A rocker at a robot's elbow swings on this part, which stands out of the lower arm. Distances are from the arm's machined face. The arm has a 60 H7 bore, 30 deep, and six M6 screws come through its floor on a 28 mm circle. Outward come a lip seal for a 60 shaft at 5 to 13, then two taper roller bearings 30210, 50 bore, with inner rings at 14 to 34 and 47.5 to 67.5. A tab washer MB10, with a 6 mm tab, and a lock nut KM10, M50x1.5 and 11 high, set their preload. The rocker's cap closes 83 out. In a hard stop the links pull with 12 kN, 35 mm behind the face. 300 yearly.

Where it steps down for the first bearing, 14 mm out, the links bend the pin with 12 kN x 49 mm = 590 N·m, which on 50 mm is only 48 MPa. Wear and fit matter more than strength, so it is 42CrMo4, turned, quenched and tempered, then ground.

The 60 mm root carries on past the arm's face to 14 mm. One diameter then fills the bore, runs under the lip seal, and ends in a 5 mm shoulder for the first inner ring. From there it is 50 mm for both bearings.

A relief of 47.6 lets the thread run out under the nut, and a slot 7 wide and 3 deep takes the washer's tab, so the nut can be locked. The end stops at 81, 2 mm short of the cap.

Six M6 threads, 13 deep in the hidden end, let the screws pull the pin home in its blind bore. Overall it is 111 mm long.

The model, in OpenSCAD:

```openscad
// Crank pin.

$fn = 180;
eps = 0.01;

LEAD_IN = 0.8;
SLIP = 0.04;

// taper roller bearing 30210, tab washer MB10, lock nut KM10
root = 60;
grip = 30;
bore = 50;
wide = 21.75;
tab = 6;
nut_h = 11;

CONE_AT = 14;
SLEEVE_L = 10;
TAB_DEEP = 3;
TAB_PLAY = 1;
PIN_SCREW_R = 14;

PIN_SCREW = 6;
PIN_SCREW_PITCH = 1;
PIN_SCREW_DEEP = 13;

// Where the outer bearing ends.
stack_end = CONE_AT + 2 * wide + SLEEVE_L;

// A bearing seat, its thread relief and the lock nut's thread.
pin_steps = [
    [root - SLIP, CONE_AT],
    [bore, stack_end - 3],
    [bore - 2.4, stack_end + 1],
    [bore, stack_end + nut_h + 2.5]
];

// The outside of a shaft from [diameter, end] steps, with every outer corner chamfered.
function stepped(steps, start = 0, c = LEAD_IN) = [
    for (k = [0 : len(steps) - 1])
        let (
            d = steps[k][0],
            end = steps[k][1],
            z = k > 0 ? steps[k - 1][1] : start,
            before = k > 0 ? steps[k - 1][0] : 0,
            after = k + 1 < len(steps) ? steps[k + 1][0] : 0
        )
        each concat(
            d - before > 2 * c ? [[d / 2 - c, z], [d / 2, z + c]] : [[d / 2, z]],
            d - after > 2 * c ? [[d / 2, end - c], [d / 2 - c, end]] : [[d / 2, end]]
        )
];

module shaft(steps, start = 0) {
    rotate_extrude()
        polygon(concat(
            [[0, start]],
            stepped(steps, start),
            [[0, steps[len(steps) - 1][1]]]
        ));
}

// A blind thread, upward from z = 0; the tap drill goes three pitches further.
module tapped(size, pitch, depth) {
    translate([0, 0, -eps])
        cylinder(d = size, h = depth + eps);
    translate([0, 0, depth / 2])
        cylinder(d = size - pitch, h = depth / 2 + 3 * pitch);
}

module tab_slot(end) {
    w = tab + TAB_PLAY;
    r = tab / 2;
    low = end - 3 - r;
    high = end + 20;
    translate([bore / 2 - TAB_DEEP, 0, 0])
        rotate([90, 0, 90])
            linear_extrude(bore / 2 + TAB_DEEP)
                offset(r = r)
                    translate([-w / 2 + r, low + r])
                        square([w - 2 * r, high - low - 2 * r]);
}

difference() {
    shaft(pin_steps, -grip);
    for (k = [0 : 5])
        rotate([0, 0, 30 + 60 * k])
            translate([PIN_SCREW_R, 0, -grip])
                tapped(PIN_SCREW, PIN_SCREW_PITCH, PIN_SCREW_DEEP);
    tab_slot(stack_end);
}
```
